In a drone's belly this part is the upper seat of two rubber landing springs, 16 mm across, which push up on it at x 432 and x 462; an M5 shoulder screw with a 9.5 mm thread and a 6 mm shoulder comes through each spring and is held here. It spans two 3 mm plywood frames, centred at x 392 and 486, each with a 2 mm aluminium doubler on its inner face, and may pass through both. A hard landing brings 520 N, shared equally by the springs, and 300 pieces are needed a year.

This is a short beam with two threads in it. With the doublers as supports, the 520 N gives 8.0 N m at the front screw. There the 16 × 6 mm bar has lost 5 mm to the thread, which leaves 66 mm³ of section modulus and 121 MPa. Aluminium 7075-T6 carries that with a wide margin, and 6 mm gives the M5 screws more than a diameter of thread.

The ends narrow to 12 mm tabs that pass through doubler and frame. The shoulders butt against the doublers, so the strip cannot creep lengthwise. The more loaded end brings 307 N, or 13 MPa on the doubler's 2 mm edge.

It is laser cut from plate, then drilled, tapped and tumbled.

The model, in build123d:

```python
"""Yoke strip. The seat of two rubber springs, tapped M5 for their screws. They only push on it, and it carries a foot's 520 N to the frames with 121 MPa"""

from build123d import *

LEFT, RIGHT = -1, 1
SIDES = (LEFT, RIGHT)
PLY = 3
WING_FRAME_X = 392
BAY_FRAME_X = 486
YOKE_X = 447
BUFFER_PITCH = 30
SHOULDER_THREAD = (5, 9.5)
YOKE_STRIP = (16, 6)
STRIP_TAB = 12
DOUBLER_T = 2
BUFFER_X = [YOKE_X + k * BUFFER_PITCH / 2 for k in SIDES]


def oblong(x0, x1, y0, y1, radius=0):
    with BuildSketch() as shape:
        with Locations(((x0 + x1) / 2, (y0 + y1) / 2)):
            RectangleRounded(x1 - x0, y1 - y0, radius) if radius else Rectangle(x1 - x0, y1 - y0)
    return shape.sketch


STRIP_HOLES = [(x, 0) for x in BUFFER_X]
DOUBLER_X = (WING_FRAME_X + (PLY + DOUBLER_T) / 2, BAY_FRAME_X - (PLY + DOUBLER_T) / 2)

with BuildPart() as strip:
    with BuildSketch():
        add(oblong(WING_FRAME_X - PLY / 2, BAY_FRAME_X + PLY / 2, -STRIP_TAB / 2, STRIP_TAB / 2))
        add(oblong(DOUBLER_X[0] + DOUBLER_T / 2, DOUBLER_X[1] - DOUBLER_T / 2, -YOKE_STRIP[0] / 2, YOKE_STRIP[0] / 2))
        with Locations(*STRIP_HOLES):
            Circle(SHOULDER_THREAD[0] / 2, mode=Mode.SUBTRACT)
    extrude(amount=YOKE_STRIP[1] / 2, both=True)

result = strip.part
```
